Inside a robot's left flank, this frame backs a 3 mm plastic shell and gives threads to the four M4 screws that clamp shell and access panel together; it carries half of a 4 kg shell through shocks of 3 g. From the middle of the base plate's top, x to the right and y forward, the shell's inner face is at x −198 mm at the foot and leans inward by 3°, the screws are at (y, z) (±115, 39), (93, 135) and (−83, 155), and the shell's service opening runs from y −96 to 96 and from z 23 up to a slanting top between 93 and 135. A bar 15 mm wide runs along the base plate beside it, held by M6 screws at x −175.5, y ±68 and ±118; 100 are needed a year.

The frame is a backing sheet with a foot: 2 mm 5052, laser-cut, with one bend. The foot turns inward under the bar, whose four M6 screws clamp it, so it needs no fixings of its own. The bend is 3° off square, which lays the upright flat against the leaning shell.

The load is small and in the sheet's own plane: 2 kg at 3 g is 59 N, or 15 N a screw. Sideways the upright is slender round its opening, and it relies on the shell that it is drawn against.

The opening follows the shell's but is 2 mm smaller all round, so the plastic edge is backed right up to the hole and hands can still reach in. Those hands meet the metal first, and its edge comes sharp from the laser: it is broken by 0.3 mm on both faces, all round the opening, with a hand deburring tool while the blank is still flat. Four 5.4 mm holes take M4 clinch nuts, because 2 mm of sheet holds too little thread. Their edges stay as cut, since the nuts grip by the metal there.

CAD program (build123d, mm):

```python
"""Left side frame. Its origin is the middle of the base plate's top; the heights in SIDE and in the lists marked y, z count from the ground, PLATE_Z lower."""

import math
from build123d import *

CLEAR = {2.5: 2.9, 3: 3.4, 4: 4.5, 5: 5.5, 6: 6.6}
CLINCH_HOLE = {4: 5.4, 5: 6.4}
BOTH = (-1, 1)
HANGING = (Align.CENTER, Align.CENTER, Align.MAX)


def level(z, up=1):
    """A face at height z that looks up or down, with the piece's own x and y."""
    return lambda x, y: Location((x, y, z), (0 if up > 0 else 180, 0, 0))


def on(plane):
    return lambda u, v: plane.location * Pos(u, v)


def spots(face, points):
    return [face(*p) for p in points]


def holes(face, points, d, depth, mouth=0):
    """Plain holes into a face; mouth is the diameter of a 90 degree countersink or lead-in."""
    with Locations(*spots(face, points)):
        Cylinder(d / 2, depth, align=HANGING, mode=Mode.SUBTRACT)
        if mouth:
            Cone(d / 2, mouth / 2, (mouth - d) / 2, align=HANGING, mode=Mode.SUBTRACT)


def outline(points, plane=Plane.XY, radius=0):
    """A sketch through corners (u, v) or (u, v, corner radius)."""
    area = sum(a[0] * b[1] - b[0] * a[1] for a, b in zip(points, [*points[1:], points[0]]))
    with BuildSketch(plane) as sketch:
        Polygon(*(p[:2] for p in (points if area > 0 else points[::-1])), align=None)
        for p in points:
            if r := p[2] if len(p) > 2 else radius:
                fillet(sketch.vertices().sort_by_distance((*p[:2], 0))[0], r)
    return sketch.sketch


def flange(plane, a, b, angle, shape, t):
    """Bends a flange from the edge a to b of a sheet that lies on plane, left of that edge; the inner radius is one thickness.
    shape runs along the bend from its middle, and outward from where the bend ends. Gives the flange's plane."""
    a, b = plane.from_local_coords(a), plane.from_local_coords(b)
    along, middle, half = (a - b).normalized(), (a + b) / 2, (a - b).length / 2
    hinge = Axis(middle + plane.z_dir * (2 * t if angle > 0 else -t), along * math.copysign(1, angle))
    root = Face(Wire.make_polygon([a, b, b + plane.z_dir * t, a + plane.z_dir * t]))
    revolve(root, hinge, abs(angle))
    face = Plane(hinge.position + (middle - hinge.position).rotate(Axis((0, 0, 0), hinge.direction), abs(angle)), along, plane.z_dir.rotate(Axis((0, 0, 0), hinge.direction), abs(angle)))
    extrude(outline([(half, 0), *shape, (-half, 0)], face), t, dir=face.z_dir)
    return face


def facing(heading, rise):
    h, r = math.radians(heading), math.radians(rise)
    return Vector(math.cos(h) * math.cos(r), math.sin(h) * math.cos(r), math.sin(r))


SHELL_WALL = 3
DRAFT = 3
SIDE = (201, 0, 306, 0, DRAFT)
SIDE_OPENING = [(-96, 335), (96, 335), (96, 405), (70, 432), (-70, 447), (-96, 425)]  # y, z
SIDE_SCREWS = [(115, 351), (93, 447), (-83, 467), (-115, 351)]  # y, z
SIDE_LAND = 2


def flank_points(points):
    """(y, z) of the right flank, in its own plane."""
    return [(p[0], (p[1] - SIDE[2]) / math.cos(math.radians(DRAFT)), *p[2:]) for p in points]


def flank_plane(s):
    """The outside of a flank; its x is the robot's y and its y runs up, so that it looks out of the right flank and into the left."""
    return Plane((s * SIDE[0], 0, SIDE[2]), (0, 1, 0), facing(0, s * DRAFT))


PLATE_Z = 312
SHEET_T = 2
RAIL_X = 175.5
RAIL_SCREWS = [(RAIL_X, s * y) for s in BOTH for y in (68, 118)]
SIDE_FRAME = [(128, 420), (102, 456), (-92, 476), (-128, 440)]  # y, z


def square_flange(half, length):
    return [(half, length), (-half, length)]


def frame_plane(s):
    """The left face of a side frame's upright."""
    return Plane(Pos(0, 0, -PLATE_Z) * flank_plane(s).location).offset(-s * SHELL_WALL - SHEET_T * (s > 0))


def make_right_side_frame():
    t, lean, plane = SHEET_T, math.radians(DRAFT), frame_plane(1)
    low = (2 * t - plane.from_local_coords((0, 0, -t)).Z) / math.cos(lean)
    half = SIDE_FRAME[0][0]
    with BuildPart() as frame:
        extrude(outline([(-half, low), (half, low), *((*p, 6) for p in flank_points(SIDE_FRAME))], plane), t)
        flange(plane, (-half, low), (half, low), -90 - DRAFT, square_flange(half, 24), t)
        extrude(offset(outline(flank_points(SIDE_OPENING), plane, 10), -SIDE_LAND, mode=Mode.PRIVATE), t, dir=plane.z_dir, mode=Mode.SUBTRACT)  # hands pass: its edges are broken by 0.3 on both faces, which isn't drawn
        holes(on(plane.offset(t)), flank_points(SIDE_SCREWS), CLINCH_HOLE[4], t)
        holes(level(t), RAIL_SCREWS, CLEAR[6], t)
    return frame.part


with BuildPart() as frame:
    add(mirror(make_right_side_frame(), Plane.YZ, mode=Mode.PRIVATE))

result = frame.part
```
